Job: carry water up from the turning base of a fire monitor and out to one side.

Zero is the pipe's lower end, on the vertical turning axis. There it enters a stainless flange with a socket of 40.4 mm bore, 8 mm deep. Its outlet is horizontal, with its axis 170 mm above zero, and ends 80 mm to the right of the turning axis in a stainless collar whose 40.4 mm socket covers the last 13 mm. A clamp for the aiming gear grips the upright part from 38 to 78 mm, and needs it round and straight there.

It passes 500 L/min at up to 10 bar, clean or dirty. The jet's push bends it at the foot with up to 35 N m. Flange and collar are joined to it for good, without leaks. Twenty a year.

One bent tube gives a smooth waterway with no joint at the corner. It is 316 stainless, 40 mm outside to suit both sockets and 2 mm in the wall, and it is welded to flange and collar.

The outlet ends 80 mm from the axis and the collar needs 13 mm of straight pipe, so the bend can have a radius of 67 mm at most. I take 60, one and a half diameters, bent over a mandrel to keep it round. That leaves 20 mm straight at the outlet and 110 mm at the foot, where the clamp ends at 78.

The 36 mm bore carries 500 L/min at 8 m/s. Stress is low: 10 bar gives 1 × 36 / (2 × 2) = 9 MPa round the wall, and 35 N m over a modulus of 2,160 mm³ gives 16 MPa. So the wall has something to spare where bending thins it, and for the welds.

The model, in CadQuery:

```python
"""Riser. z is height above the ground: the pipe's lower end, the brief's zero, lies at z = 657. The outlet points to -y, the right."""

import cadquery as cq

PEDESTAL_Z = 578
SWIVEL_H = 56
FLANGE_T = 8
LID_T = 6
OUTLET_Z = SWIVEL_H + LID_T + 1 + FLANGE_T
PIPE_D, PIPE_WALL, PIPE_R = 40, 2, 60
LOOP_Z = 827
RISER_FOOT, RISER_END = PEDESTAL_Z + OUTLET_Z + FLANGE_T, -80


path = (
    cq.Workplane("YZ")
    .moveTo(0, RISER_FOOT)
    .lineTo(0, LOOP_Z - PIPE_R)
    .tangentArcPoint((-PIPE_R, LOOP_Z), relative=False)
    .lineTo(RISER_END, LOOP_Z)
)
riser = (
    cq.Workplane("XY", origin=(0, 0, RISER_FOOT))
    .circle(PIPE_D / 2)
    .circle(PIPE_D / 2 - PIPE_WALL)
    .sweep(path)
)

result = riser
```
